Optional claws can be fitted to a collar on a robot's front feet. Two M3 x 12 cap screws hold each collar, and this part goes under each screw's head. Someone in the field steadies it with two fingers while a hex key turns the screw.

From the head inwards, the screw passes this part, a washer 14 mm across and 1.5 thick, and 3 mm of collar and tube. It then enters a threaded wall 4 mm thick. Sensor wires lie right behind that wall, so the screw's tip must not come through.

The head is 5.5 mm across and clamps with up to 1 kN. Four parts are needed a year, for use in dust and sun.

The thickness follows from the screw. Of its 12 mm, washer, collar and tube take 4.5 mm. A part 4 mm thick leaves 3.5 mm in the thread, and the tip stays 0.5 mm short of the wires. At 3 mm it would stand 0.5 mm out among them.

The part is a disc 11 mm across, so it sits wholly on the washer, with a 3.2 mm hole. Eight round flutes, 0.6 mm deep, give the fingers a hold.

It is milled from 7075-T6 in two set-ups and anodised. Under the screw's head, 1 kN on a ring of 5.5 by 3.2 mm makes about 64 MPa, which this alloy takes without a dent; a plastic disc would creep, and the screw would come loose.

CAD program (build123d, mm):

```python
"""Claw knob."""

import math
from build123d import *

def polar(r, degrees, *z):
    return (r * math.cos(math.radians(degrees)), r * math.sin(math.radians(degrees)), *z)


def around(r, count, z, first=0):
    return [polar(r, first + k * 360 / count, z) for k in range(count)]


PZ = (0, 0, 1)
CLAW_KNOB = (3.2, 11, 4)
KNOB_FLUTES = (8, 4.4, 0.6)


def chamfered(outline):
    """The corners of an outline, with its chamfers worked out."""
    points = []
    for before, (r, z, *c), after in zip(outline[-1:] + outline, outline, outline[1:] + outline[:1]):
        for other in (before, after) if c else ():
            far = math.dist((r, z), other[:2])
            points.append((r + (other[0] - r) * c[0] / far, z + (other[1] - z) * c[0] / far))
        if not c:
            points.append((r, z))
    return points


def outline_of(points, mode=Mode.ADD):
    """Adds a polygon to the sketch, whichever way round its points run."""
    area = sum(a[0] * b[1] - a[1] * b[0] for a, b in zip(points, points[1:] + points[:1]))
    Polygon(*(points if area > 0 else points[::-1]), align=None, mode=mode)


def turn(outline, mode=Mode.ADD):
    with BuildSketch(Plane.XZ) as half:
        outline_of(chamfered(outline))
    revolve(half.sketch, Axis.Z, mode=mode)


def ring(inner, outer, z0, z1, mode=Mode.ADD):
    turn([(inner, z0), (outer, z0), (outer, z1), (inner, z1)], mode)


def pegs(spots, way, d, length, mode=Mode.ADD):
    with Locations(*[Plane(spot, z_dir=way) for spot in spots]):
        Cylinder(d / 2, length, align=(Align.CENTER, Align.CENTER, Align.MIN), mode=mode)


(bore, outside, thick), (count, d, depth) = CLAW_KNOB, KNOB_FLUTES
with BuildPart() as knob:
    ring(bore / 2, outside / 2, 0, thick)
    pegs(around((outside + d) / 2 - depth, count, 0), PZ, d, thick, Mode.SUBTRACT)

result = knob.part
```
